An instrument beam hangs under a gantry from two C-shaped steel hangers. In the upper inner corner of each, a diagonal must stiffen the joint between the vertical post and the horizontal arm. Take the corner where the post's face meets the arm's underside as the datum. Both faces are 140 mm wide, and the arm runs 350 mm out from the post. The diagonal's axis should meet each face about 300 mm from the corner. As the load tries to open the C, the diagonal is pulled with up to 6 kN. It is joined for good, stands in rain all season, and has to look tidy beside the other white steelwork. The workshop needs ten a year.

A pull of 6 kN is small for steel; stiffness and a sound joint matter more. I choose 60 × 60 × 3 mm hollow section in S235, sawn to 425 mm along its axis with both ends mitred at 45°. Its area is about 660 mm², so it sees 9 MPa.

Each mitred end lies flat on its neighbour over 60 × 85 mm. That gives about 280 mm of weld round it, and leaves 40 mm of the 140 mm face free on each side for the torch. The footprint on the arm ends about 343 mm from the corner, just inside the 350 mm available.

The faces it meets close the section once it is welded all round, so no water gets in. It is powder coated with the whole hanger afterwards. Galvanising would have needed vent holes in it.

CAD program (build123d, mm):

```python
"""Hanger knee. Its axis is X, from the post's face at x = 0, about 300 mm below the corner, up to the arm's underside; +Y points away from the corner."""

from functools import cache
from math import radians, tan
from build123d import *

ARM = 60
ARM_WALL = 3
KNEE_L = 425


def facing(origin, z):
    return Location(Plane(origin, z_dir=z))


def outline(points):
    """A polygon in the open sketch, whichever way round its points run."""
    area = sum(a[0] * b[1] - a[1] * b[0] for a, b in zip(points, [*points[1:], points[0]]))
    return Polygon(*(points if area > 0 else points[::-1]), align=None)


def section(points):
    """A half section (r, z), to be revolved about Z."""
    with BuildSketch(Plane.XZ, mode=Mode.PRIVATE) as half:
        outline(points)
    return half.sketch


def turned(points):
    with BuildPart(mode=Mode.PRIVATE) as piece:
        revolve(section(points), Axis.Z)
    return piece.part


def tap_drill(hole):
    return round((hole.d - hole.pitch) * 10 + 0.01) / 10


def drill(holes):
    """Cuts the holes in the open part; a blind thread's pilot runs three pitches on and ends in the drill's point."""
    cutters = []
    for hole in holes:
        r, steps = hole.d / 2, []
        steps += [(hole.head[0] / 2, -2), (hole.head[0] / 2, hole.head[1]), (r, hole.head[1])] if hole.head else [(r, -2)]
        if hole.blind:
            core, floor = tap_drill(hole) / 2, hole.depth + 3 * hole.pitch
            steps += [(r, hole.depth), (core, hole.depth)] * bool(hole.pitch) + [(core, floor), (0, floor + 0.6 * core)]
        else:
            steps += [(r, hole.depth + 0.5), (0, hole.depth + 0.5)]
        cutters.append(facing(hole.at, hole.along) * turned([(0, -2), *steps]))
    add(cutters, mode=Mode.SUBTRACT)


def box_tube(w, h, wall, start, end, mitres=(0, 0), holes=()):
    """Hollow section along X, w along Y; a mitre moves its end by tan(angle) * y."""
    with BuildPart() as tube:
        with BuildSketch(Plane.YZ.offset(start - w)):
            RectangleRounded(w, h, 2 * wall)
            RectangleRounded(w - 2 * wall, h - 2 * wall, wall, mode=Mode.SUBTRACT)
        extrude(amount=end - start + 2 * w)
        for x, angle, keep in zip((start, end), mitres, (Keep.TOP, Keep.BOTTOM)):
            split(bisect_by=Plane((x, 0, 0), z_dir=(1, -tan(radians(angle)), 0)), keep=keep)
        if holes:
            drill(holes)
    return tube.part


HANGER_KNEE = (ARM, ARM, ARM_WALL, 0, KNEE_L, (-45, 45))


@cache
def make_hanger_knee():
    return box_tube(*HANGER_KNEE)


result = make_hanger_knee()
```
